Two upright pieces carry the mounting pad of a water-jet block above a swinging shelf. Please design the upright.

All positions are from the swing axis with the block at rest, x forward and z up. The shelf's top face is at z 66 and runs from x 6 to 58. The pad is a plate 44 high whose rear face is centred at (55.7, 99.2) and leans back by 22 degrees, so that the block points upward. The uprights stand with 54 between them, and M10 socket screws through the pad at 0 and 49 either side of the middle are tightened from behind, the outer ones outside the uprights.

If the block jams, the drive puts 150 N m through the pair. The jets push back with 183 N. It is always wet. 40 uprights a year.

Each upright is a gusset: one edge sits on the shelf, another leans at 22 degrees against the pad, and the web between them carries the load. The angle is cut into the plate, so the block's aim comes from the laser and not from the welder's eye.

The foot is 46 mm long. The block reaches 192 mm to either side, far beyond the uprights, whose middles are 62 mm apart. A jam at its end so puts (192 + 31) / 62 = 3.6 times the load on the nearer one, while the other pulls back with 2.6 times, and each is reckoned for 3.6 × 150 = 540 N m. At the foot 8 × 46² / 6 = 2,820 mm³ gives 191 MPa. At the leaning edge, which is shorter, 8 × 37² / 6 = 1,825 mm³ gives 296 MPa. That is below the yield of 355 MPa, so 8 mm S355 is enough, but with only a sixth to spare. It is also thin enough to leave 6 mm between its outer face and the 16 mm heads of the outer screws.

The leaning edge is 37 mm long on a 44 mm pad. It stops 4 mm short at the bottom and 3 at the top, so the weld can run round its ends. The rear edge rises nearly upright to a corner rounded at 20 mm. Both are painted after welding.

The part in FreeCAD (millimetres):

```python
"""Bracket riser, drawn flat: from the swing axis x runs forward and y up (the brief's z); the thickness is centred on z = 0."""

import math
import FreeCAD as App
import Part
from FreeCAD import Vector


def sin(angle):
    return math.sin(math.radians(angle))


def cos(angle):
    return math.cos(math.radians(angle))


def tan(angle):
    return math.tan(math.radians(angle))


def go(point, angle, ahead, left=0):
    """The point that lies so far ahead of another at that angle, and so far to the left."""
    return (point[0] + ahead * cos(angle) - left * sin(angle), point[1] + ahead * sin(angle) + left * cos(angle))


def seen_from(origin, angle, point):
    """A point of the side view in a frame with that origin and angle."""
    return go((0, 0), -angle, point[0] - origin[0], point[1] - origin[1])


def heading(a, b):
    return math.degrees(math.atan2(b[1] - a[1], b[0] - a[0]))


JET_AXIS = (1297, 440)
BRACKET_T = 10
SHELF_Z = 56
SHELF_X = (6, 58)
RISER_T = 8
BLOCK, BLOCK_ANGLE, BLOCK_T, BLOCK_DEPTH = (1452, 555), 22, 45, 88
PAD_H = 44
PAD = go(seen_from(JET_AXIS, 0, BLOCK), BLOCK_ANGLE, -BLOCK_DEPTH - BRACKET_T, BLOCK_T / 2)


def joined(arcs):
    """A face from corners given as (start, middle, end); a sharp corner has no middle."""
    edges = []
    for (start, middle, end), following in zip(arcs, arcs[1:] + arcs[:1]):
        if middle:
            edges.append(Part.Arc(Vector(*start), Vector(*middle), Vector(*end)).toShape())
        if math.dist(end, following[0]) > 1e-6:
            edges.append(Part.LineSegment(Vector(*end), Vector(*following[0])).toShape())
    return Part.Face(Part.Wire(edges))


def rounded(corners):
    """A polygon whose corners are (x, y) or (x, y, radius)."""
    arcs = []
    for before, here, after in zip(corners[-1:] + corners[:-1], corners, corners[1:] + corners[:1]):
        if len(here) == 2:
            arcs.append((here, None, here))
            continue
        way_in, way_out = heading(before, here), heading(here, after)
        turn = (way_out - way_in + 180) % 360 - 180
        radius, reach = math.copysign(here[2], turn), here[2] * tan(abs(turn) / 2)
        centre = go(here, way_in, -reach, radius)
        arcs.append((go(here, way_in, -reach), go(centre, way_in + turn / 2, 0, -radius), go(here, way_out, reach)))
    return joined(arcs)


foot = SHELF_Z + BRACKET_T
profile = rounded([
    (SHELF_X[0] + 4, foot),
    (SHELF_X[1] - 2, foot),
    go(PAD, BLOCK_ANGLE, 0, 4 - PAD_H / 2),
    go(PAD, BLOCK_ANGLE, 0, PAD_H / 2 - 3),
    (SHELF_X[0] + 2, foot + 34, 20),
])
profile.translate(Vector(0, 0, -RISER_T / 2))
riser = profile.extrude(Vector(0, 0, RISER_T))

result = riser
Part.show(result)
```
